This top half of a palm-sized quadcopter's shell also keeps four folding arms on their pivots. In mm: x from the centreline, y rearward, z above the floor.
- Lower shell: seam at z 17.6 ahead of y -19, z 19.5 behind. Half width 13.8 at y -13, 12.2 at the waist, 13.2 at y 5 to 15, 6.6 at y 24. Its nose is open within x ±9.9 above z 13.8. Its tail, at y 23 to 24, is open within x ±5 above the deck at z 10.4; this half closes it down to the battery latch, which rises to z 12.1 there when released.
- Pivot posts (±11, -17.4) and (±9.9, 15.1), tops z 16; 1.2 x 8 screws rise through them from z 10.9. Arm hubs: 3 mm eye, top z 19.15. Front arms swing 90° rearward.
- Canopy: 1.05 thick, arched to radius 37, top at z 24.3. Its 2.9 bosses end at y -29, z 18 and y 8, z 19.8.
- Trim: underside z 19.6 to 21.5; 1.2 pegs at (±11.9, 6.5), (±3, 21.6).
- 3 mm LEDs facing ahead: (±6.8, -38.9, 17).
- 0.17 N lift per arm; 200,000 a year.

The hinges decide this piece. A 2.9 mm boss goes down through each hub's eye and rests on the post at z 16, so the screw clamps boss to post. A wider collar stops at z 19.25, 0.1 mm above the hub, which stays free to turn. The screw reaches z 18.9 and so has 2.9 mm in the boss, in a 0.96 mm pilot.

I mould it in ABS, with walls of about 0.9 mm. The seam steps up behind the nose, and a band 1.4 mm thick hangs down to fill the nose opening. The band carries the LEDs in 3.2 mm bores, which a slide forms from ahead.

Under the canopy the roof is cut down to bars, since the canopy closes it. Two wells with 0.9 mm floors take the canopy's bosses. The front arms' sweep is cut clear. Ridges on the tail deck carry the trim, whose pegs get 1.4 mm holes.

CAD program (CadQuery, mm):

```python
"""Upper body."""

import math
import cadquery as cq

WALL = 0.9
DRAFT = 0.7
PLAY = 0.1
SIDES = (1, -1)
HINGE_SCREW_L = 8
PILOT_D, CLEAR_D, BOSS_D, TIP_ROOM = 0.96, 1.4, 2.9, 0.6
DECK_Z = 10.4
SILL_Z = 13.8
NOSE_SPLIT = 17.6
WAIST_SPLIT = 19.5
TAIL_DECK_Z = 20.4
OVER_ALL, BESIDE_ALL = 26, 16


class Arm:
    def __init__(self, y, angle, reach, fold, half):
        self.y = y  # of the motor
        self.angle = angle  # of the left arm, from +x
        self.reach = reach  # pivot to motor
        self.fold = fold  # rearward swing to its stop
        self.half = half  # half width at the pivot


MOTOR_X = 30
FRONT = Arm(y=-30, angle=-33.5, reach=22.8, fold=90, half=3.4)
REAR = Arm(y=30, angle=36.5, reach=25, fold=45, half=4.2)
ARM_HALF = 2.25
ARM_START = 4.3
POST_TOP = 16
POST_SEAT = 10.9
SPOOL_TOP = 19.15
COLLAR_D = 4.2
HEAD_ROOM = 0.25
NOSE_PLAN = [(0, -39.9, 42), (11.2, -37.2, 1.5), (13.5, -31, 14)]
NOSE_END = -19
NOSE_FROM = -42
NOSE_TO = -32
BAND_HALF, BAND_R, BAND_T = 9.9, 2.9, 1.4
LAMP_X, LAMP_Y, LAMP_Z, LAMP_D, LAMP_SINK_D = 6.8, -38.9, 17, 3, 4
LAMP_SEAT = 2.7
DOME_SPINE = [(-43, 18.6), (-38, 20.7), (-32, 22.15), (-24, 23.2), (-14, 23.8), (-4, 24.15), (6, 24.3), (16, 24.2), (28, 24)]
DOME_R = 37
DOME_HALF = 20
CANOPY_T = 1.05
CANOPY_SCREWS, WELL_D = [(-29, 18), (8, 19.8)], 4.8  # y and height of each boss's foot
SPINE_PLAN = [*NOSE_PLAN, (13.8, -12.6), (8.7, -7), (5.5, 11.6, 1.5), (0, 12.6, 22)]
ROOF_WINDOW, LAMP_WINDOW = [(7, -25.5, 2), (7, -9, 2), (4.6, 4.5, 2)], [(2.6, -41), (16, -41), (16, -31.5), (2.6, -31.5)]
TAIL_DECK_PLAN = [(12.15, -10.5), (12.15, 2.2), (13.2, 5), (13.2, 16), (11.8, 17.8), (10.3, 18.3), (5.8, 18.9), (6.4, 24.2)]
HUMP_SECTION, HUMP_PROFILE = [(11.95, TAIL_DECK_Z), (9, 22.6)], [(-10.5, 22.1), (-3.5, 22.1), (12, TAIL_DECK_Z)]
HUMP_STEP, HUMP_STEP_PLAN = 0.6, [(8.4, -6.4), (10.3, -2.6), (13, 1.5), (13, 14)]  # the shoulders lie lower ahead of the trim's points
COAMING, COAMING_TOP, COAMING_SLOPE = [(10.7, 9), (10.7, 13.2), (7.7, 17.5), (5.6, 17.9)], 21.1, 35  # the tail deck rises to the trim
DECK_EAR, DECK_EAR_TOP = [(12.5, 12), (14.75, 14.05), (12.6, 16.95)], 20.1  # closes the rear arm's root beside the trim
RIDGE = [(10.4, -1.4), (11.8, 0.6), (12.9, 5), (12.9, 15.8), (11.6, 17.6), (10.2, 18.1), (8.9, 18.1), (11.7, 13.6)]
TAIL_GATE, TAIL_GATE_Z = [(4.85, 23.1), (4.95, 24.15)], 12.4
TRIM_ROWS = [((10.1, -2.3, 22.7), (15.2, 4.6, 20.8), 1.2), ((11.5, 13.6, 21.7), (13.7, 16.6, 21.35), 1.05), ((8.2, 18.9, 22.2), (8.3, 24, 22.6), 1.1), ((7.5, 19.2, 22.2), (7.3, 24.3, 22.6), 1.4), ((6.7, 19.5, 21.5), (6.3, 24.9, 21.5), 1.1)]
TRIM_PEGS = [(11.9, 6.5), (3, 21.6)]
PEG_D = 1.2


def both(half):
    """A whole outline from its half at +x."""
    return [*half, *((-p[0], *p[1:]) for p in reversed(half) if p[0])]


def on_side(points, side):
    return [(side * p[0], *p[1:]) for p in points]


def polar(r, angle):
    return r * math.cos(math.radians(angle)), r * math.sin(math.radians(angle))


def tan(angle):
    return math.tan(math.radians(angle))


def outline(points, plane, inset=0.0):
    """A wire through the points, moved in by inset, with their corner radii."""
    ring = [cq.Vector(p[0], p[1], 0) for p in points]
    hand = math.copysign(1, sum(a.cross(b).z for a, b in zip(ring, ring[1:] + ring[:1])))
    corners = []
    for k, p in enumerate(points):
        come, go = (ring[k] - ring[k - 1]).normalized(), (ring[(k + 1) % len(ring)] - ring[k]).normalized()
        turn = math.atan2(come.cross(go).z, come.dot(go))
        inward = cq.Vector(0, 0, hand).cross(come + go).normalized()
        corner, convex = ring[k] + inward * (inset / math.cos(turn / 2)), math.copysign(1, turn * hand)
        r = max(p[2] - convex * inset, 0.15) if len(p) > 2 else 0
        run = r * math.tan(abs(turn) / 2)
        corners.append((corner - come * run, corner + inward * (convex * r * (1 / math.cos(turn / 2) - 1)), corner + go * run))
    edges = []
    for k, (start, middle, end) in enumerate(corners):
        edges.append(cq.Edge.makeLine(corners[k - 1][2], start))
        if (end - start).Length > 1e-6:
            edges.append(cq.Edge.makeThreePointArc(start, middle, end))
    return cq.Wire.assembleEdges(edges).moved(cq.Location(plane))


def drafted(points, z0, z1, inset=0.0, draft=DRAFT):
    """The outline raised or sunk from z0 to z1, narrowing by its draft."""
    start = outline(points, cq.Plane.named("XY", (0, 0, z0)), inset)
    end = outline(points, cq.Plane.named("XY", (0, 0, z1)), inset + abs(z1 - z0) * tan(draft))
    return cq.Workplane(obj=cq.Solid.makeLoft([start, end], True))


def turned(section, workplane):
    """A section (radius, height) revolved about the workplane's y."""
    return workplane.polyline(section).close().revolve(360, (0, 0, 0), (0, 1, 0))


def pin(at, d, z0, z1, draft=DRAFT):
    """A round boss or hole of diameter d at z0, narrowing toward z1."""
    section = [(0, z0), (d / 2, z0), (d / 2 - abs(z1 - z0) * tan(draft), z1), (0, z1)]
    return turned(section, cq.Workplane("XZ", origin=(*at, 0)))


def along_x(profile, x0, x1):
    """A profile (y, z) extruded from x0 to x1."""
    return cq.Workplane("YZ", origin=(x0, 0, 0)).polyline(profile).close().extrude(x1 - x0)


def along_y(profile, y0, y1):
    """A profile (x, z) extruded from y0 to y1."""
    wire = outline(profile, cq.Plane.named("XZ", (0, y0, 0)))
    return cq.Workplane(obj=cq.Solid.extrudeLinear(wire, [], cq.Vector(0, y1 - y0, 0)))


def rectangle(x0, x1, y0, y1):
    return [(x0, y0), (x1, y0), (x1, y1), (x0, y1)]


def rotated(points, angle):
    c, s = polar(1, angle)
    return [(p[0] * c - p[1] * s, p[0] * s + p[1] * c, *p[2:]) for p in points]


def pivot(arm):
    x, y = polar(arm.reach, arm.angle)
    return MOTOR_X - x, arm.y - y


def at_hinge(arm, points, side=1, turn=0.0):
    """Points given from an arm's pivot, along and across the arm when it is folded by turn, in the body's frame."""
    x, y = pivot(arm)
    return on_side([(x + p[0], y + p[1], *p[2:]) for p in rotated(points, arm.angle + turn)], side)


def arm_half(arm, out):
    """Half the arm's width at a distance from its pivot."""
    return arm.half + (ARM_HALF - arm.half) * out / (arm.reach - ARM_START)


def arm_flank(arm, start, end, extra, way):
    return [(out, way * (arm_half(arm, out) + extra)) for out in (start, end)]


def swing(arm, side, inner, play):
    """The plan that an arm sweeps between open and folded, from the radius inner outward."""
    far = arm.reach / 2
    opened = at_hinge(arm, arm_flank(arm, inner, far, play, -1), side)
    folded = at_hinge(arm, arm_flank(arm, far, inner, play, 1), side, arm.fold)
    rim = at_hinge(arm, [polar(far + 2, arm.fold / 2)], side)
    hub = at_hinge(arm, [polar(inner + 0.2, arm.fold * k / 2) for k in (2, 1, 0)], side)
    return [*opened, *rim, *folded, *hub]


def dome(drop=0.0, above=False):
    """All that lies under (or above) the canopy's surface, lowered by drop: one arc carried along the spine."""
    sag = DOME_R - math.sqrt(DOME_R**2 - DOME_HALF**2)
    far = 40 if above else 0
    sections = []
    for y, z in DOME_SPINE:
        left, right = cq.Vector(DOME_HALF, y, z - drop - sag), cq.Vector(-DOME_HALF, y, z - drop - sag)
        rest = [right, cq.Vector(-DOME_HALF, y, z - drop - 20 + far), cq.Vector(DOME_HALF, y, z - drop - 20 + far), left]
        arc = cq.Edge.makeThreePointArc(left, cq.Vector(0, y, z - drop), right)
        sections.append(cq.Wire.assembleEdges([arc, *(cq.Edge.makeLine(a, b) for a, b in zip(rest, rest[1:]))]))
    return cq.Workplane(obj=cq.Solid.makeLoft(sections))


def trim_sections(up):
    """Sections of the room above the tail trim's underside, from its left tip to its right."""
    sections = []
    for inner, outer, t in [*TRIM_ROWS, *((*on_side(row[:2], -1), row[2]) for row in reversed(TRIM_ROWS))]:
        across = cq.Vector(outer[0] - inner[0], outer[1] - inner[1], 0)
        plane = cq.Plane(origin=(inner[0], inner[1], 0), xDir=across, normal=across.cross(cq.Vector(0, 0, 1)))
        sections.append(outline([(0, inner[2] + up), (across.Length, outer[2] + up), (across.Length, outer[2] - t), (0, inner[2] - t)], plane))
    return sections


def band_outline(play):
    """The lamp band, seen from the front."""
    return both([(BAND_HALF - play, SILL_Z + 1.5 * play, BAND_R), (BAND_HALF + 0.3 - play, OVER_ALL)])


def hump(wall):
    """The sloping shoulders between canopy and waist, with their step, or their room inside a wall."""
    (front, _), (rear, _) = HUMP_PROFILE[0], HUMP_PROFILE[-1]
    foot = WAIST_SPLIT + 0.3 - 2 * wall
    parts = []
    for step in (HUMP_STEP, 0):
        section = [(x - wall, max(z - step, TAIL_DECK_Z) - wall / 2) for x, z in HUMP_SECTION]
        profile = [(y, max(z - step, TAIL_DECK_Z) - wall) for y, z in HUMP_PROFILE]
        shoulders = along_y(both([(HUMP_SECTION[0][0] - wall, foot), *section]), front - 1, rear + 1)
        shoulders = shoulders.intersect(along_x([(front, foot - 1), *profile, (rear, foot - 1)], -BESIDE_ALL, BESIDE_ALL))
        if not step:
            shoulders = shoulders.intersect(drafted(both(HUMP_STEP_PLAN), foot - 1, OVER_ALL, wall))
        parts.append(shoulders)
    return parts


def lamp_bore(ahead):
    """A dished mouth and a bore for a 3 mm LED, from so far ahead of its tip."""
    bore, mouth = LAMP_D / 2 + PLAY, LAMP_SINK_D / 2
    section = [(0, ahead), (mouth + (ahead + 0.6) * tan(5), ahead), (mouth, -0.6), (bore, -1.2), (bore, -LAMP_SEAT - 0.6), (0, -LAMP_SEAT - 0.6)]
    return turned(section, cq.Workplane(cq.Plane(origin=(LAMP_X, LAMP_Y, LAMP_Z), xDir=(1, 0, 0), normal=(0, 0, -1))))


step = (NOSE_SPLIT - DECK_Z) * tan(DRAFT)

# bars under the canopy
roof = drafted(both(SPINE_PLAN), NOSE_SPLIT, OVER_ALL, inset=WALL / 2)
for window in (both(ROOF_WINDOW), LAMP_WINDOW, on_side(LAMP_WINDOW, -1)):
    roof = roof.cut(drafted(window, OVER_ALL, NOSE_SPLIT - 1))
roof = roof.cut(dome(CANOPY_T + WALL + PLAY))

band = (
    drafted(both(SPINE_PLAN), NOSE_SPLIT, SILL_Z, inset=step)
    .cut(drafted(both(SPINE_PLAN), NOSE_SPLIT, SILL_Z, inset=BAND_T + step, draft=-DRAFT))
    .intersect(along_y(band_outline(PLAY), NOSE_FROM, NOSE_TO))
)

# Those that enter the hinge rings, and the wells for the canopy's
bosses = cq.Workplane()
for arm, top in ((FRONT, OVER_ALL), (REAR, WAIST_SPLIT + 0.3)):
    post = [(0, POST_TOP), (BOSS_D / 2 - 0.3, POST_TOP), (BOSS_D / 2 - 0.03, POST_TOP + 0.3), (BOSS_D / 2, SPOOL_TOP + PLAY), (0, SPOOL_TOP + PLAY)]
    bosses = bosses.union(pin(pivot(arm), COLLAR_D, SPOOL_TOP + PLAY, top, draft=-DRAFT))
    bosses = bosses.union(turned(post, cq.Workplane("XZ", origin=(*pivot(arm), 0))))
bosses = bosses.mirror("YZ", union=True)
for y, z in CANOPY_SCREWS:
    bosses = bosses.union(pin((0, y), WELL_D, z - WALL, OVER_ALL, draft=-DRAFT))
bosses = bosses.union(drafted(both(TAIL_GATE), WAIST_SPLIT, TAIL_GATE_Z, draft=0.55))

holes = lamp_bore(0.5)
for arm in (FRONT, REAR):
    holes = holes.union(pin(pivot(arm), PILOT_D, POST_TOP, POST_SEAT + HINGE_SCREW_L + TIP_ROOM, draft=0))
for at in TRIM_PEGS:
    holes = holes.union(pin(at, PEG_D + 2 * PLAY, OVER_ALL, WAIST_SPLIT - 1, draft=0))
holes = holes.mirror("YZ", union=True)
for y, z in CANOPY_SCREWS:
    holes = holes.union(pin((0, y), BOSS_D + PLAY, z, OVER_ALL, draft=-1))
    holes = holes.union(pin((0, y), CLEAR_D, z, z - WALL, draft=0))

coaming = (
    drafted(both(TAIL_DECK_PLAN), TAIL_DECK_Z - 0.3, COAMING_TOP, inset=0.15)
    .intersect(drafted(rectangle(-BESIDE_ALL, BESIDE_ALL, COAMING[0][1] + 1, 20), TAIL_DECK_Z - 0.3, COAMING_TOP))
    .cut(drafted(both(COAMING), TAIL_DECK_Z - 0.3, COAMING_TOP, 0.2, -COAMING_SLOPE))
)

# The rim under the canopy, the tail deck, the shoulders and the ridges that carry the trim
body = (
    drafted(both(SPINE_PLAN), NOSE_SPLIT, OVER_ALL, inset=step)
    .cut(along_x(rectangle(NOSE_END, -NOSE_FROM, DECK_Z, WAIST_SPLIT), -BESIDE_ALL, BESIDE_ALL))
    .union(drafted(both(TAIL_DECK_PLAN), WAIST_SPLIT, TAIL_DECK_Z))
)
for shoulders in hump(0):
    body = body.union(shoulders)
for side in SIDES:
    body = body.union(drafted(on_side(RIDGE, side), TAIL_DECK_Z - 0.3, OVER_ALL - 3))
    body = body.union(drafted(on_side(DECK_EAR, side), WAIST_SPLIT, DECK_EAR_TOP))
body = body.union(coaming)
body = body.cut(cq.Workplane(obj=cq.Solid.makeLoft(trim_sections(up=3), True)))
inside = both([(x, y + (BAND_T - WALL) * (y < NOSE_TO), *r) for x, y, *r in SPINE_PLAN])
body = body.cut(drafted(inside, NOSE_SPLIT, OVER_ALL, inset=WALL + step))
for room in hump(WALL + PLAY):
    body = body.cut(room)
body = body.union(band).union(roof)
for side in SIDES:
    body = body.cut(drafted(swing(FRONT, side, COLLAR_D / 2, 2 * HEAD_ROOM), NOSE_SPLIT - 1, OVER_ALL, draft=-DRAFT))
body = body.union(bosses).cut(dome(CANOPY_T, True)).cut(holes)

result = body
```
